A refrigerator door of 196 N stands on this part and turns on it through 120°. It is fixed in a level steel bracket, 4 mm thick, through an 8.2 mm hole, and an M8 lock nut 9.2 mm high goes on from below.

Heights are from the bracket's upper face. The door's acetal bush has its flange, 24 mm across, with the lower face at 1.5 mm; the whole weight rests there. Its bore is 12 mm, closed to 11.9 mm where it is pressed in, and runs up to 19.5 mm. Above the bush the door is hollow up to 25.5 mm. A stop screw's washer comes within 18 mm of the axis.

Sideways the bush pushes with 38 N in use, and with 560 N when the door is held against its stop. That push is centred 6.5 mm up. At assembly the door is lowered onto the part by hand, without a clear view. Water drips here and no one will oil it. We make 2,000 refrigerators a year, with one each.

All its surfaces but the key's socket are round about one axis, so the pin is turned from bar and the socket broached in its end. Type 304 stainless needs no plating, which would wear off under the bush and then let rust roughen it.

- **Journal:** 11.8 mm in diameter. That leaves 0.1 mm of play where pressing has closed the bush to 11.9 mm. It reaches 22 mm up, past the bush's end, and a 1 mm chamfer helps the door find it.
- **Collar:** 1.5 mm thick, which sets the door's height, and 19 mm across. It carries 196 N on the ring outside the 12 mm bore: 196 / 170 mm² = 1.2 MPa, low enough for dry acetal. It also gives the nut something to pull against.
- **Stem:** 8 mm in diameter and 15 mm long, for the bracket's 4 mm and the 9.2 mm nut.

The stem is the weakest section. At the stop, with no help from the collar, an M8 thread's core would see 560 N × 6.5 mm / 27 mm³ = 135 MPa, below the 190 MPa at which 304 bar may yield.

The top end has a hexagon socket, 6 mm across flats and 5 mm deep, for a key that holds the pin while the nut goes on or off. On a plain round pin the lock nut, which drags on the thread before it seats, would turn the pin with it, and pliers would score the journal. The socket is 6.9 mm across its corners, so it stays within the 9.8 mm end face that the chamfer leaves.

The model, in CadQuery:

```python
"""Hinge pin."""

import cadquery as cq

DOOR_Z = (155, 1845)
PIN_D = 12
PIN_PLAY = 0.1
BUSH_FLANGE = 2
BUSH_CLOSES = 0.1  # its bore narrows as it is pressed in, and the bottom pin is that much thinner
SEAT_Z = 145.5
STOP_T = 6
KEY, KEY_DEPTH = 6, 5  # hexagon socket, across flats: a key holds the pin against the lock nut's drag


def turned(*profile):
    return cq.Workplane("XZ").polyline(profile).close().revolve(360, (0, 0), (0, 1))


JOURNAL, COLLAR = (PIN_D - PIN_PLAY) / 2, DOOR_Z[0] - STOP_T - BUSH_FLANGE - SEAT_Z
LOW_JOURNAL = JOURNAL - BUSH_CLOSES / 2
PIN_PROFILE = [(LOW_JOURNAL - 1, 22), (LOW_JOURNAL, 21), (LOW_JOURNAL, COLLAR), (9.5, COLLAR), (9.5, 0), (4, 0), (4, -14), (3, -15)]

pin = turned((0, PIN_PROFILE[0][1]), *PIN_PROFILE, (0, PIN_PROFILE[-1][1]))
result = pin.faces(">Z").workplane().polygon(6, KEY * 2 / 3 ** 0.5).cutBlind(-KEY_DEPTH)  # polygon takes the size across corners
```
